Datum: the face against the gear plate, on the screw's axis.

- Holds the thrust bearings of a ball-screw cylinder and closes the barrel's rear end.
- Bearings: an angular-contact pair, 62 mm outside and 34 mm long together. The gear plate takes their first 3 mm.
- Behind them, a 35 mm ring turns with the screw from 31 to 33 mm; the screw beyond is 31 mm thick.
- The barrel starts at 49 mm: 95 mm square, corner radius 8, bore 82. Four M10 screws on a 72 mm square pass from the gear plate into it.
- A rubber-like stop ring, 36 x 50 mm and 20 mm long, sits on the barrel side.
- An M10 x 1 breather on one side must reach the barrel's inside.
- Load: 12.3 kN along the axis, either way.
- Dust and splashes. 240 a year.

The barrel gives the outline, so the housing is milled from square bar in 6061-T6, 95 mm across and 55 mm long with its spigot, and powder coated black on its four sides only. All else is masked, the breather's thread too: a coat of 0.06 to 0.1 mm would close the bearing seat by twice that, and the bearings would not go in.

The bearing seat is 61.98 mm for a light press and 31 mm deep, which leaves 3 mm of the pair standing out into the gear plate. At its floor a lip with a 52 mm opening stops the outer ring. Inside the ring's chamfer about 700 mm² bears, so 12.3 kN toward the barrel presses with about 17.5 MPa. The 52 mm opening goes 3 mm deeper, which clears the turning ring by 1 mm; then a 34 mm hole lets the screw through.

A spigot of 81.7 mm, 6 mm long, centres the barrel. The stop ring sits in a 50 mm recess, 3 mm deep.

The breather's thread is 41 mm from the datum, beyond the bearings, and a 9 mm hole leads from it into the screw's passage.

The model, in FreeCAD:

```python
"""Bearing housing."""

import FreeCAD as App
import Part
from FreeCAD import Vector

PX = Vector(1, 0, 0)
PZ = Vector(0, 0, 1)
NZ = Vector(0, 0, -1)
BOTH = (1, -1)
CLEAR = {3: 3.4, 4: 4.5, 5: 5.5, 6: 6.6, 8: 9, 10: 11, 12: 13, 16: 17.5}  # ISO 273
LEAD_IN = 0.5


def grid(dx, dy, z, x=0):
    return [Vector(x + i * dx, j * dy, z) for i in BOTH for j in BOTH]


BOX_Z = 56
BOX_H = 84
PLATE_Z, PLATE_T = BOX_Z + BOX_H, 16
TIE = 36
ANGULAR_OD = 62
ANGULAR_T = 17
ANGULAR_SUNK = 3
ANGULAR_LIP = 52
ANGULAR_SEAT = ANGULAR_OD - 0.02  # a light press, fit M6
SLED_Z = PLATE_Z + PLATE_T
BARREL_Z = 205
BARREL_W = 95
BARREL_CORNER = 8
BORE = 82
SPIGOT = BORE - 0.3  # the end caps centre in the bore, which is used as drawn
HOUSING_L, HOUSING_SPIGOT, HOUSING_HOLE, BUMPER_SUNK = BARREL_Z - SLED_Z, 6, 34, 3
HOUSING_SEAT, HOUSING_RELIEF, BREATHER_Z = 2 * ANGULAR_T - ANGULAR_SUNK, 3, 41
# diameter, depth, outward direction, places
HOUSING_HOLES = [(CLEAR[10], HOUSING_L, NZ, grid(TIE, TIE, 0)),
                 (10, 8, PX, [Vector(BARREL_W / 2, 0, BREATHER_Z)]),
                 (9, (BARREL_W - HOUSING_HOLE) / 2 + 1, PX, [Vector(BARREL_W / 2, 0, BREATHER_Z)])]
REAR_BUMPER = (36, 50, 20)


def drilled(*sets):
    return [Part.makeCylinder(d / 2, depth, p, -way) for d, depth, way, at in sets for p in at]


def recess(place, way, d, deep, lead=LEAD_IN):
    """A flat-bottomed round seat with a lead-in."""
    mouth = Part.makeCone(d / 2 + lead, d / 2, lead, place, -way)
    seat = Part.makeCylinder(d / 2, deep - lead, place - way * lead, -way)
    return mouth.fuse(seat)


top = HOUSING_L + HOUSING_SPIGOT
housing = Part.makeBox(BARREL_W, BARREL_W, HOUSING_L, Vector(-BARREL_W / 2, -BARREL_W / 2, 0))
corners = [e for e in housing.Edges if e.BoundBox.ZLength > HOUSING_L / 2]
housing = housing.makeFillet(BARREL_CORNER, corners)

spigot = Part.makeCylinder(SPIGOT / 2, HOUSING_SPIGOT - 1, Vector(0, 0, HOUSING_L))
spigot_lead = Part.makeCone(SPIGOT / 2, SPIGOT / 2 - 1, 1, Vector(0, 0, top - 1))
housing = housing.multiFuse([spigot, spigot_lead]).removeSplitter()

housing = housing.cut(Part.makeCylinder(HOUSING_HOLE / 2, top))
housing = housing.cut(Part.makeCylinder(ANGULAR_LIP / 2, HOUSING_SEAT + HOUSING_RELIEF))
housing = housing.cut(recess(Vector(0, 0, 0), NZ, ANGULAR_SEAT, HOUSING_SEAT, 1))
housing = housing.cut(recess(Vector(0, 0, top), PZ, REAR_BUMPER[1], BUMPER_SUNK))
for hole in drilled(*HOUSING_HOLES):
    housing = housing.cut(hole)

result = housing.removeSplitter()
Part.show(result)
```
